Each flat panel in an outside door is edged on both faces by a frame of four strips; this is the upright one. Measure from the edge of the opening in the framing, and in height from the framing's face.

- The opening is 610 mm high. The strips meet at its corners.
- The panel's face lies 17 mm below the framing's face, and its edge stands 3 mm inside the opening.
- A 2.5 mm sealing tape between strip and panel must be held at 2 mm.
- The strip must hide the joint with the framing and hold the panel if someone leans on it.
- Strips for the door's other openings, 300 and 903 mm long, should share its section.
- Water must run off it; it is in full weather on the outer face.
- 960 of this length a year.

One section for every length means one strip to prepare and one set of cutters, which pays with 32 strips in each door.

The spruce strip hooks over the framing. A lap 6 mm wide covers the joint, and a foot reaches 15 mm down into the opening, which leaves the tape its 2 mm. Lap and foot give two glue faces at right angles, so a push on the panel doesn't rest on one thin line.

It reaches 20 mm into the opening and so covers the panel by 17 mm. From 8 mm above the framing's face the front falls in three steps to 4 mm below it. The steps have 5 mm rounded edges that hold varnish and fit a stock cutter, and all are open from above, so the router cuts the front in one set-up. The rebate under the lap, 6 mm wide and 15 mm deep, can't be reached from there and takes a second set-up, from the back. Cut it first, while the strip still has a flat front to lie on.

The ends are mitred at 45 degrees, and the strip is 622 mm long at its outer edge.

The part in FreeCAD (millimetres):

```python
"""Long panel moulding."""

import FreeCAD as App
import Part
from FreeCAD import Vector

LEAF_T = 56
FLOOR_GAP = 12
BOTTOM_RAIL_W = 170
LOCK_RAIL_Z = 792
INFILL_T = 22
TAPE_GAP = 2
LAP, OVOLO_R = 6, 5
STEPS = ((5, 8), (13, 2), (20, -4))  # a moulding's three steps: reach into the field, height over the leaf's face
FACE = LEAF_T / 2
LOWER_H = LOCK_RAIL_Z - FLOOR_GAP - BOTTOM_RAIL_W
PROUD = STEPS[0][1]
FOOT = FACE - INFILL_T / 2 - TAPE_GAP
field = LOWER_H

(r1, t1), (r2, t2), (r3, t3) = STEPS
section = [
    (-LAP, 0), (0, 0), (0, -FOOT), (r3, -FOOT),
    (r3, t3), (r2, t3), (r2, t2), (r1, t2), (r1, t1), (-LAP, PROUD),
]
ovolos = ((-LAP, PROUD), *STEPS)

# the mitres run at 45 degrees and meet over the middle of the field
corners = [(-field, -field / 2), (field, -field / 2), (0, field / 2)]
outline = Part.makePolygon([Vector(x, y, -FACE) for x, y in corners + corners[:1]])
mitres = Part.Face(outline).extrude(Vector(0, 0, 2 * FACE))

# the bar is longer than the moulding, the mitres cut it to length
profile = Part.makePolygon([Vector(-field, y, z) for y, z in section + section[:1]])
bar = Part.Face(profile).extrude(Vector(2 * field, 0, 0))
edges = [
    e for e in bar.Edges
    if (round(e.CenterOfMass.y), round(e.CenterOfMass.z)) in ovolos
]
result = bar.makeFillet(OVOLO_R, edges).common(mitres)
Part.show(result)
```
